Where a servo motor's leads leave its cast rear cover, they need protection from the metal's edge.

Take the flat pad on top of the cover as datum. A 16 mm hole goes down through about 5 mm of wall, with a recess at the top, 18.2 across and 1.2 deep. On two sides the hole also cuts into ribs that reach about 10 down. The connector's base is screwed down on the pad and covers the recess. Its own hole is 16, and its seal starts at a diameter of 18.5.

Through the hole pass four leads of 2 mm, two of 1.4 and one cable of 4. The connector turns by up to 155° each way on site, so the bundle twists and rubs here.

The place is sealed, but reaches about 100 °C, and the leads carry the drive's 680 V link. One in each motor, 5,000 a year.

The leads rub under heat and beside high voltage, so the lining is a moulded bush of flame-retardant PBT-GF30.

It has a collar, 18 across and 1.0 thick, that drops into the recess. The connector's base shuts it in, so it needs no glue or clip. The collar stays 0.2 below the pad and cannot hold the base off its seal.

The body, 15.8 across, reaches 5.7 below the pad, just past the wall. The ribs' edges below it stay bare, but stand 1.1 outside the bore. A bore of 13.8 leaves about 1 mm of plastic. The leads fill only 28 of its 150 mm², so they have room to twist. The upper end of the bore is flared by 0.5 where they bend into the connector. The twisting leads rub at the lower end too, where a sharp corner could cut their insulation, so it is rounded to 0.5. The mould's lower half forms this, and 0.4 of the 0.9 wall stays flat. It meets the bore's core at the top of the round, where flash is held under 0.05.

The mould parts under the collar, with 1° of draft on body and bore. The gate lies on a flat 0.5 deep in the collar's rim, so its vestige stays inside the 18 diameter and clear of the recess.

CAD program (CadQuery, mm):

```python
"""Lead bush. It lines the hole under the connector, whose base shuts its collar in.

Z points up from the collar's underside, which lies 1.2 below the pad.
"""

from math import radians, tan
import cadquery as cq

LEAD_IN = 0.5
DRAFT = 1
GATE_FLAT = 0.5  # a flat on a moulding's rim keeps the gate's vestige inside its diameter
WAY_W = 16
BUSH_BORE, BUSH_L, BUSH_SEAT_D, BUSH_SEAT, BUSH_PLAY = 13.8, 4.5, 18.2, 1.2, 0.2


def lean(height, angle):
    return height * tan(radians(angle))


def half_section(*points):
    """Points (radius, z), as a sketch to revolve about Z."""
    return cq.Workplane("XZ").polyline(points).close()


def gate_flat(radius, height):
    """What a flat toward -Y takes off a round moulding that parts at z = 0."""
    return (
        cq.Workplane("XY")
        .center(0, -radius)
        .rect(2 * radius, 2 * GATE_FLAT)
        .extrude(height, taper=-DRAFT)
    )


collar, body, bore = (BUSH_SEAT_D - BUSH_PLAY) / 2, (WAY_W - BUSH_PLAY) / 2, BUSH_BORE / 2
top = BUSH_SEAT - BUSH_PLAY
bush = (
    half_section((body, 0), (collar, 0), (collar, top), (bore + LEAD_IN, top), (bore + lean(BUSH_L, DRAFT), 0),
                 (bore, -BUSH_L), (body - lean(BUSH_L, DRAFT), -BUSH_L))
    .revolve(360, (0, 0, 0), (0, 1, 0))
    # The leads rub on the bore's lower end too. The mould's core ends at the top of this round, with flash under 0.05.
    .faces("<Z").edges(cq.selectors.RadiusNthSelector(0)).fillet(LEAD_IN)
    .cut(gate_flat(collar, top))
)

result = bush
```
